Between a robot's elbow casing and its forearm sits a housing for the roll reducer, with positions given from the casing's front face. The casing has a 200 mm bore 10 mm deep, eight M8 on a 232 circle and an 8 mm diamond dowel pin on that circle, midway between two of them; the reducer seats 88 mm ahead with a 146 mm pilot 65 mm long, sixteen M6 on a 158 circle, and grease entries 30 and 72 mm ahead for M10 x 1 plugs; a bearing sleeve with an 84 mm pilot and fourteen M5 on a 118 circle seats 8 mm behind. It must bear 1.33 kN m of bending, two and a half times that in starts, and 980 N m of torque, take a 6.35 mm zero-setting key on one side, and weigh little, since it rides on the arm; 1,000 a year.

Weight on the arm matters and the shape is mostly round, so I take an A356 sand casting, heat treated and then turned. A central hole cast by the mould itself saves a core.

The barrel is about 188 mm outside over the 146 mm bore, which leaves 18 to 21 mm of wall for the reducer's M6 threads. The bore is 67 mm deep, so the 65 mm pilot never bottoms. A 256 mm flange, 15 mm thick, takes the eight M8 screws. Bending loads the worst one with 4 x 1330 / (8 x 0.232) = 2.9 kN, or 7.2 kN in starts, well within an M8's preload. Its head sits on a hardened washer in a spot face, because bare aluminium would creep under it.

A 199.94 mm spigot centres the housing and the dowel only clocks it. Both grease ports lie on one line between two reducer screws. A side pad carries the key groove, which is 3 mm deep. Were the pad cast to size, its draft would leave only 1.6 mm at the open end and 2.1 mm at the closed one. So I cast it 4.5 mm prouder, which leaves 3 mm to mill at its low end, and have it milled flat 101 mm from the axis, with the groove's floor at 98 mm.

The part in build123d (millimetres):

```python
"""Roll housing. Its axis is y; the casing's front face lies at y = -162, and ahead is toward -y."""

import math
from functools import cache
from typing import NamedTuple
from build123d import *

ELBOW_OFFSET = 210
ROLL_AXIS = Pos(0, 0, ELBOW_OFFSET)  # on the elbow casing
DRAFT = 1.2
LEAD_IN = 0.5  # chamfer on turned edges and bore mouths
PILOT_PLAY = 0.06  # comes off each spigot
PITCH = {3: 0.5, 4: 0.7, 5: 0.8, 6: 1, 8: 1.25, 10: 1.5, 12: 1.75, 16: 2, 20: 2.5}  # ISO 261
TAP_DRILL = {3: 2.5, 4: 3.3, 5: 4.2, 6: 5, 8: 6.8, 10: 8.5, 12: 10.2, 16: 14, 20: 17.5}
CLEARANCE = {3: 3.4, 4: 4.5, 5: 5.5, 6: 6.6, 8: 9, 10: 11, 12: 13.5, 16: 17.5, 20: 22}  # ISO 273, medium
COUNTERBORE = {3: 6.5, 4: 8, 5: 10, 6: 11, 8: 14.5, 10: 17.5, 12: 20, 16: 26}
WASHER, WASHER_T = {6: (6.4, 11), 8: (8.4, 15)}, 1.6  # ISO 7092: bore, outside


def facing(way, at=0):
    """The work plane that looks along an axis, at that coordinate. Its own axes: +X (y, z), -X (-y, z), +Y (z, x), -Y (x, z), +Z (x, y), -Z (x, -y)."""
    first, normal = {"+X": ((0, 1, 0), (1, 0, 0)), "-X": ((0, -1, 0), (-1, 0, 0)), "+Y": ((0, 0, 1), (0, 1, 0)),
                     "-Y": ((1, 0, 0), (0, -1, 0)), "+Z": ((1, 0, 0), (0, 0, 1)), "-Z": ((1, 0, 0), (0, 0, -1))}[way]
    return Plane(tuple(abs(n) * at for n in normal), first, normal)


ALONG_X, ALONG_Y, FRONT = facing("+X"), facing("+Y"), facing("-Y")


def polar(radius, angle):
    return radius * math.cos(math.radians(angle)), radius * math.sin(math.radians(angle))


def radial(angle, radius, along, plane=Plane.XY):
    """The work plane that looks outward from the plane's normal; its x runs along that normal."""
    return Plane(plane.location * Plane((*polar(radius, angle), along), (0, 0, 1), (*polar(1, angle), 0)).location)


def circle_of(count, diameter, start=0, spread=(0,)):
    """Places on a bolt circle; with spread, a group at each."""
    return [polar(diameter / 2, start + 360 * k / count + a) for k in range(count) for a in spread]


def oblong(u0, u1, v0, v1, r=0):
    return [(u0, v0, r), (u1, v0, r), (u1, v1, r), (u0, v1, r)]


class Holes(NamedTuple):
    """Like holes that enter at a work plane and run against its normal."""
    plane: Plane
    at: list
    d: float
    depth: float  # of the full diameter
    through: bool = False
    thread: float = 0  # major diameter
    thread_depth: float = 0
    pitch: float = 0
    sink_d: float = 0  # counterbore
    sink: float = 0
    reamed: bool = False

    def moved(self, place):
        return self._replace(plane=Plane(place * self.plane.location))

    @property
    def from_behind(self):
        """Through holes, as drilled from their far end."""
        plane = self.plane.offset(-self.depth)
        return self._replace(plane=Plane(plane.origin, plane.x_dir, -plane.z_dir), at=[(u, -v) for u, v in self.at], sink=0)

    @property
    def drill(self):
        return round(self.d - self.reamed * (0.2 if self.d <= 13 else 0.5), 1)

    def places(self, z=0):
        return [self.plane.location * Pos(u, v, z) for u, v in self.at]


class Bolts(NamedTuple):
    """A screwed joint. The plane is the joint's face, and looks toward the heads."""
    plane: Plane
    at: list
    size: int
    length: int
    grip: float  # from the face to the heads
    sink: float = 0  # depth of the counterbores
    nut: float = 0  # thickness of the second piece, if the hole goes through it
    washer: float = 0  # thickness of the washers, which is part of the grip

    def moved(self, place):
        return self._replace(plane=Plane(place * self.plane.location))

    def places(self, frame=Location()):
        return [frame * self.plane.location * Pos(u, v, self.grip) for u, v in self.at]

    @property
    def clear(self):
        top = self.grip + (self.sink or -self.washer)
        holes = Holes(self.plane.offset(top), self.at, CLEARANCE[self.size], top, True)
        return holes._replace(sink_d=WASHER[self.size][1] + 1 if self.washer else COUNTERBORE[self.size], sink=self.sink + self.washer) if self.sink else holes

    @property
    def for_nuts(self):
        """Plain holes in the second piece, which has nuts behind it."""
        return Holes(self.plane, self.at, CLEARANCE[self.size], self.nut, True)

    def nut_places(self, frame):
        return [frame * place for place in self.for_nuts.from_behind.places()]

    @property
    def tapped(self):
        pitch = PITCH[self.size]
        thread = math.ceil(self.length - self.grip + 1.6 * pitch)
        return Holes(self.plane, self.at, TAP_DRILL[self.size], self.nut or thread + 1.6 * pitch, bool(self.nut), self.size, self.nut or thread, pitch)


class Seat(NamedTuple):
    """A machined round: bore, recess or spot face. It enters at the plane and runs against its normal."""
    plane: Plane
    d: float
    depth: float
    at: tuple = (0, 0)
    lead_in: float = 0

    def moved(self, place):
        return self._replace(plane=Plane(place * self.plane.location))


def grease_port(plane, at, wall):
    return Holes(plane, at, 9, wall, True, 10, min(wall, 12), 1)


def dowel_hole(plane, at, d, depth, through=False):
    return Holes(plane, at, d, depth, through, reamed=True)


class Shaft(NamedTuple):
    """A turned piece along z. Outside and inside are read z, diameter, z, diameter, ..., z."""
    outside: tuple
    inside: tuple = ()
    teeth: tuple = ()
    keyways: tuple = ()
    thread: tuple = ()  # diameter, pitch, from, to
    holes: tuple = ()


CASING_FRONT = -162
CASING_MOUTH = Seat(facing("-Y", CASING_FRONT), 200, 10, lead_in=1).moved(ROLL_AXIS)
ROLL_FLANGE_FACE = -177
ROLL_HOUSING_FRONT = -250
ROLL_REDUCER_BACK = -185
SLEEVE_SEAT = CASING_FRONT + 8
ROLL_HOUSING_BOLTS = Bolts(facing("-Y", CASING_FRONT), circle_of(8, 232, 22.5), 8, 30, 14, 1, washer=WASHER_T)
ROLL_DOWEL_ANGLE = 225
ROLL_DOWEL = dowel_hole(facing("-Y", CASING_FRONT), [polar(116, ROLL_DOWEL_ANGLE)], 8, 11)
ROLL_HOUSING_DOWEL = dowel_hole(facing("-Y", ROLL_FLANGE_FACE), ROLL_DOWEL.at, 8, CASING_FRONT - ROLL_FLANGE_FACE, True)
ROLL_CASE_BOLTS = Bolts(facing("-Y", ROLL_HOUSING_FRONT), circle_of(16, 158), 6, 35, 14)
SLEEVE_BOLTS = Bolts(facing("+Z", SLEEVE_SEAT), circle_of(14, 118), 5, 16, 7)
ROLL_GALLERIES = (-192, -234)
ROLL_PORTS = grease_port(radial(101.25, 95, 0, ALONG_Y), [(y, 0) for y in ROLL_GALLERIES], 23)  # inlet and outlet, at the two ends of the reducer and between two of its screws
ROLL_HOUSING = Shaft((ROLL_HOUSING_FRONT, 182, ROLL_HOUSING_FRONT + 8, 256, CASING_FRONT, CASING_MOUTH.d - PILOT_PLAY, SLEEVE_SEAT), (ROLL_HOUSING_FRONT, 146, ROLL_REDUCER_BACK + 2, 84, SLEEVE_SEAT))
ZERO_SLOT = (6.35, 3)  # the groove for the zero-setting key: width, depth from ZERO_PAD
ZERO_PAD, ZERO_SLOT_END = -101, -218


def corners(points):
    """For each corner (u, v, radius): where its rounding starts, its middle and its end, and the radius, positive for a left turn."""
    found = []
    for k, point in enumerate(points):
        here, before, after = (Vector(*p[:2]) for p in (point, points[k - 1], points[(k + 1) % len(points)]))
        r = point[2] if len(point) > 2 else 0
        a, b = (before - here).normalized(), (after - here).normalized()
        if not r:
            found.append((here, here, here, 0))
            continue
        half = math.acos(a.dot(b)) / 2
        found.append((here + a * (r / math.tan(half)), here + (a + b).normalized() * (r / math.sin(half) - r), here + b * (r / math.tan(half)), math.copysign(r, b.cross(a).Z)))
    return found


def outline(points):
    """The face inside a polygon with rounded corners."""
    edges, rounds = [], corners(points)
    for (start, middle, end, r), following in zip(rounds, rounds[1:] + rounds[:1]):
        if r:
            edges.append(Edge.make_three_point_arc(start, middle, end))
        if (following[0] - end).length > 1e-6:
            edges.append(Edge.make_line(end, following[0]))
    face = Face(Wire(edges))
    return face if face.normal_at().Z > 0 else outline(points[::-1])


def prism(points, z0, z1, plane=Plane.XY, draft=0):
    """An outline extruded from z0 to z1 of the plane; with draft it narrows toward z1."""
    with BuildPart() as part:
        extrude(plane.offset(z0) * outline(points), amount=z1 - z0)
        if draft:
            walls = [face for face in part.faces() if abs(face.normal_at().dot(plane.z_dir)) < 0.5]
            add(part.solid().draft(walls, plane.offset(z0) if z1 > z0 else -plane.offset(z0), draft), mode=Mode.REPLACE)
    return part.solid()


def rounded(solid, radius, plane=Plane.XY, ends=(0, -1)):
    """The solid with the edges of its end faces rounded."""
    faces = solid.faces().sort_by(Axis(plane.origin, plane.z_dir))
    return solid.fillet(radius, [edge for end in ends for edge in faces[end].edges()])


def blend(part, radius, shapes):
    """Adds the shapes to the part, with a fillet where they meet it."""
    add(shapes)
    fillet(part.edges(Select.NEW), radius)


def turned(profile, plane=Plane.XY, at=(0, 0)):
    """A closed profile of (diameter, z, corner radius) revolved about the plane's normal."""
    with BuildPart() as part:
        revolve(Plane.XZ * outline([(p[0] / 2, *p[1:]) for p in profile]), Axis.Z)
    return plane.location * Pos(*at) * part.solid()


def drum(profile, plane=Plane.XY, at=(0, 0)):
    """A solid of revolution from its outside alone."""
    return turned([*([(0, profile[0][1])] if profile[0][0] else []), *profile, *([(0, profile[-1][1])] if profile[-1][0] else [])], plane, at)


def contour(steps, inside=False, lead_in=LEAD_IN):
    """(diameter, z) along a stepped outside or bore, with a chamfer on each edge that stands out."""
    spans, points, way = list(zip(steps[1::2], steps[0::2], steps[2::2])), [], -1 if inside else 1
    for k, (d, z0, z1) in enumerate(spans):
        for z, other, along in ((z0, k - 1, 1), (z1, k + 1, -1)):
            rise = way * (d - spans[other][0]) / 2 if 0 <= other < len(spans) else 9
            cut = lead_in if rise >= 2 * lead_in and d and z1 - z0 > 2 * lead_in else 0
            points += [(d - way * 2 * cut, z), (d, z + along * cut)][::along] if cut else [(d, z)]
    return [p for k, p in enumerate(points) if p not in points[:k]]


def stepped(outside, inside=(), plane=Plane.XY, lead_in=LEAD_IN):
    return turned(contour(outside, False, lead_in) + contour(inside or (outside[0], 0, outside[-1]), True, lead_in)[::-1], plane)


def drilled(*patterns):
    """What drill, tap, reamer and counterbore take out."""
    tools = []
    for h in patterns:
        profile = [(h.sink_d, 0), (h.sink_d, -h.sink)] if h.sink else []
        if h.thread:
            profile += [(h.thread, -h.sink), (h.thread, -h.thread_depth)]
        if h.depth > h.thread_depth:
            profile += [(h.d, -max(h.sink, h.thread_depth)), (h.d, -h.depth)]
        if not h.through:
            profile += [(h.drill, -h.depth), (h.drill, -h.depth - 1), (0, -h.depth - 1 - 0.3 * h.drill)] if h.reamed else [(0, -h.depth - 0.3 * h.d)]
        tool = drum(profile)
        tools += [place * tool for place in h.places()]
    return tools


STOCK = 3  # on machined faces


@cache
def roll_housing_body():
    """Parted at the back of its flange; the bore leaves its own sand."""
    with BuildPart() as part:
        add(turned([(141, ROLL_HOUSING_FRONT - STOCK), (186, ROLL_HOUSING_FRONT - STOCK), (190, ROLL_FLANGE_FACE, 8), (254, ROLL_FLANGE_FACE, 2), (256, CASING_FRONT + STOCK), (207, CASING_FRONT + STOCK), (205, SLEEVE_SEAT + STOCK),
                    (79, SLEEVE_SEAT + STOCK), (77, CASING_FRONT + STOCK), (79, ROLL_REDUCER_BACK - 1), (137, ROLL_REDUCER_BACK - 1)], ALONG_Y))
        blend(part, 4, rounded(prism(oblong(-122, -85, -28, 28, 8), 170, 196, FRONT, 8), 3, FRONT, (-1,)))  # root of the pad
        blend(part, 4, rounded(prism(oblong(ZERO_PAD - STOCK - 1.5, -85, -16, 16, 4), 170, 238, FRONT, DRAFT), 2, FRONT, (-1,)))  # pad for the zero mark; the 1.5 makes up for its draft
        blend(part, 4, rounded(prism(oblong(-28, 28, 85, 118, 8), 170, 192, FRONT, 8), 3, FRONT, (-1,)))
    return part.part


ROLL_HOUSING_HOLES = [ROLL_HOUSING_BOLTS.clear, ROLL_HOUSING_DOWEL, ROLL_CASE_BOLTS.tapped, SLEEVE_BOLTS.moved(ALONG_Y.location).tapped]

width, depth = ZERO_SLOT
with BuildPart() as part:
    add(roll_housing_body())
    add(stepped(ROLL_HOUSING.outside, ROLL_HOUSING.inside, ALONG_Y), mode=Mode.INTERSECT)
    add(prism(oblong(ROLL_HOUSING_FRONT, ZERO_SLOT_END + 14, -20, 20), ZERO_PAD - 10, ZERO_PAD, ALONG_X), mode=Mode.SUBTRACT)  # mills the pad flat, past the groove's end but clear of the pad's root
    add(prism(oblong(ROLL_HOUSING_FRONT, ZERO_SLOT_END + width / 2, -width / 2, width / 2, width / 2), ZERO_PAD - 1, ZERO_PAD + depth, ALONG_X), mode=Mode.SUBTRACT)
    add(drilled(*ROLL_HOUSING_HOLES, ROLL_PORTS), mode=Mode.SUBTRACT)

result = part.part
```
